The base of a robot's charging dock, which carries everything else. Datum: middle of the dock's front face, at its lower edge; y to the rear, z up, in mm.

- Cover: 1.52 sheet, 345 wide and 267.5 high outside, top corners 20 in radius. Its 22 mm hems slide under the floor and take M4 screws at (±160, 60) and (±160, 115). The dock is 135 deep; its moulded front has rounded corners.
- Four rubber feet with M4 screws from below, at (±112, 24) and (±112, 120).
- On the back: a 0.95 kg mains charger, M4 at x = ±75, z = 65 and 115; a relay module, M4 at x = ±30, z = 205.
- M4 earth point at (140, 75) on the floor: a clinched stud, pressed into a 4 mm hole. All metal must be earthed; the cover is painted, so it has an earth stud and wire of its own.
- The robot pushes rearward with up to 14 N at z = 90. Some users will want it hung on a wall.
- 200 a year.

Everything hangs on a floor and a back, so I make both from one 1.9 mm steel sheet with a single bend. That also gives one earthed piece with no joint in the path. It is zinc plated, not painted, so that it conducts wherever it is touched.

The floor lies on the cover's hems. Its width of 338.6 leaves 1.7 on each side, which clears the hems' inner bends. The back's top corners have a radius of 18 to fit inside the cover's, and the floor's front corners are cut off by 20 to clear the rounded front.

Feet and hem screws come from below, where no spanner reaches inside once the dock is closed, so their eight holes take clinched M4 nuts. Charger and relay module are screwed on from behind.

Two keyholes at x = ±110, z = 232 hang the dock on wall screws where the robot's push might shift it.

CAD program (CadQuery, mm):

```python
"""Dock chassis. Floor and back in one sheet."""

import cadquery as cq

SHEET_T = 1.9  # steel sheet of floor and back
CLEAR = {3: 3.4, 4: 4.5, 5: 5.5}
CLINCH_NUT = {4: (5.4, 7.9, 2), 6: (8.7, 11, 4)}  # shank, body and its height


def quad(x, y):
    return [(x, y), (-x, y), (-x, -y), (x, -y)]


def pair(x, y):
    return [(x, y), (-x, y)]


def shifted(points, x, y):
    return [(u + x, v + y) for u, v in points]


DOCK_D = 135
DOCK_H = 267.5
DOCK_R = 20
DOCK_T = 1.52
DOCK_FLOOR_W, DOCK_FLOOR_FROM = 338.6, 6
HEM_SCREWS = pair(160, 60) + pair(160, 115)
FEET = pair(112, 24) + pair(112, 120)
KEYHOLES, KEYHOLE_D, KEYHOLE_L = pair(110, 232), 9, 10  # for two screws in the wall
CHARGER_Z = 90
CHARGER_SCREWS = quad(75, 25)
SWITCH_UNIT_Z = 205
SWITCH_UNIT_SCREWS = pair(30, 0)
EARTH_AT = (140, 75)

DOCK_BACK_SCREWS = shifted(CHARGER_SCREWS, 0, CHARGER_Z) + shifted(SWITCH_UNIT_SCREWS, 0, SWITCH_UNIT_Z)

top = DOCK_H - DOCK_T - 0.5

# The bent sheet, with an inner bend radius of SHEET_T
chassis = (
    cq.Workplane("YZ")
    .moveTo(DOCK_FLOOR_FROM, DOCK_T)
    .lineTo(DOCK_D - 2 * SHEET_T, DOCK_T)
    .tangentArcPoint((DOCK_D, DOCK_T + 2 * SHEET_T), relative=False)
    .lineTo(DOCK_D, top)
    .lineTo(DOCK_D - SHEET_T, top)
    .lineTo(DOCK_D - SHEET_T, DOCK_T + 2 * SHEET_T)
    .tangentArcPoint((DOCK_D - 2 * SHEET_T, DOCK_T + SHEET_T), relative=False)
    .lineTo(DOCK_FLOOR_FROM, DOCK_T + SHEET_T)
    .close()
    .extrude(DOCK_FLOOR_W / 2, both=True)
)
chassis = chassis.faces(">Z").edges("|Y").fillet(DOCK_R - 2)
chassis = chassis.faces("<Y").edges("|Z").chamfer(DOCK_R)

# Screw holes and keyholes in the back
back = cq.Workplane("XZ", origin=(0, DOCK_D, 0))
chassis = (
    chassis
    .cut(back.pushPoints(DOCK_BACK_SCREWS).circle(CLEAR[4] / 2).extrude(SHEET_T))
    .cut(back.pushPoints(KEYHOLES).circle(KEYHOLE_D / 2).extrude(SHEET_T))
    .cut(
        back.pushPoints(shifted(KEYHOLES, 0, KEYHOLE_L / 2))
        .slot2D(KEYHOLE_L + CLEAR[4], CLEAR[4], 90)
        .extrude(SHEET_T)
    )
)

# Plain holes right through the floor
floor = cq.Workplane("XY")
chassis = (
    chassis
    .cut(floor.pushPoints(FEET + HEM_SCREWS).circle(CLINCH_NUT[4][0] / 2).extrude(DOCK_T + 2 * SHEET_T))
    .cut(floor.pushPoints([EARTH_AT]).circle(4 / 2).extrude(DOCK_T + 2 * SHEET_T))
)

result = chassis
```
